A drone rolls along a power line on two wheels, each held between two side plates; this is the plate on the motor's side. Sizes are in mm from the axle, inward along the line and up. A bearing block with a 32 boss sits at the axle, with three M3 screws at (9.7, 24.1), (-25.8, -3.6) and (16, -20.5). The frame's end block takes M4 screws at (52, 22) and (52, 54). A spacer to the other plate sits at (-24, 39), and a sensor bracket takes M3 screws at height 55, at -7, 13 and 33. The deck lies at height 63. Below height 13, frame parts begin 42 inward. The whole craft may rest on one wheel: 92 N upward on this plate. We need 60 a year.

This is a flat plate with holes and modest load, so it is routed from 3 mm phenolic laminate.

- **Outline:** about 91 x 92 mm. It surrounds the bearing block, then runs inward as an ear from height 14 to 63. The ear clears the frame parts below by 1 mm and reaches the deck above.
- **Screws to the frame:** 92 N at 52 mm is 4.8 N m. Over screws 32 mm apart that gives 150 N each, or 156 N with their share of the weight. On 3 x 4 mm of laminate this is 13 MPa.
- **Bending:** at the frame screws, 52 mm from the axle, the ear is 49 mm deep with two holes in it: 92 x 52 / 916 = 5.2 MPa.
- **Holes:** 32.3 mm for the boss, which locates the axle; 3.4 mm for M3 and 4.5 mm for M4. Corners are rounded to 4 mm.

The model, in build123d:

```python
"""Cheek."""

import math
from build123d import *

CLEAR = {2: 2.2, 2.5: 2.9, 3: 3.4, 4: 4.5, 5: 5.5, 6: 6.6}  # clearance holes
CUT_PLAY = 0.3  # tabs and spigots in routed openings
PLATE = 3
FRAME_END = 215
APEX_T = 14
APEX_Y = FRAME_END - APEX_T / 2
TOWER_SCREWS_Z = (392, 424)
AXLE_Y, AXLE_Z = 260, 370
WHEEL_D = 80
RIM_D = 66
BLOCK_BOSS = 32
BRUSH_AT = (0, (WHEEL_D + RIM_D) / 4)
BRUSH_D = 8
STAY_R = 26
STAY_ANGLE = 68
STAYS = [(STAY_R * math.cos(math.radians(STAY_ANGLE + 120 * k)), STAY_R * math.sin(math.radians(STAY_ANGLE + 120 * k))) for k in range(3)]
CHEEK = [(-32, -9), (15, -29), (24, -24), (33, 14), (59, 14), (59, 63), (-14, 63), (-18, 49), (-32, 46)]
CHEEK_SPACER_AT = (-24, 39)
BRACKET_SCREWS = [(y, 55) for y in (-7, 13, 33)]


def outline(points, radius):
    with BuildSketch() as sketch:
        Polygon(*points, align=None)
        fillet(sketch.vertices(), radius)
    return sketch.sketch


brush = False

with BuildPart() as cheek:
    with BuildSketch():
        add(outline(CHEEK, 4))
        Circle((BLOCK_BOSS + CUT_PLAY) / 2, mode=Mode.SUBTRACT)
        with Locations(*STAYS, CHEEK_SPACER_AT, *BRACKET_SCREWS):
            Circle(CLEAR[3] / 2, mode=Mode.SUBTRACT)
        with Locations(*[(AXLE_Y - APEX_Y, z - AXLE_Z) for z in TOWER_SCREWS_Z]):
            Circle(CLEAR[4] / 2, mode=Mode.SUBTRACT)
        if brush:
            with Locations(BRUSH_AT):
                Circle(BRUSH_D / 2 + 0.1, mode=Mode.SUBTRACT)
    extrude(amount=PLATE)

result = cheek.part
```
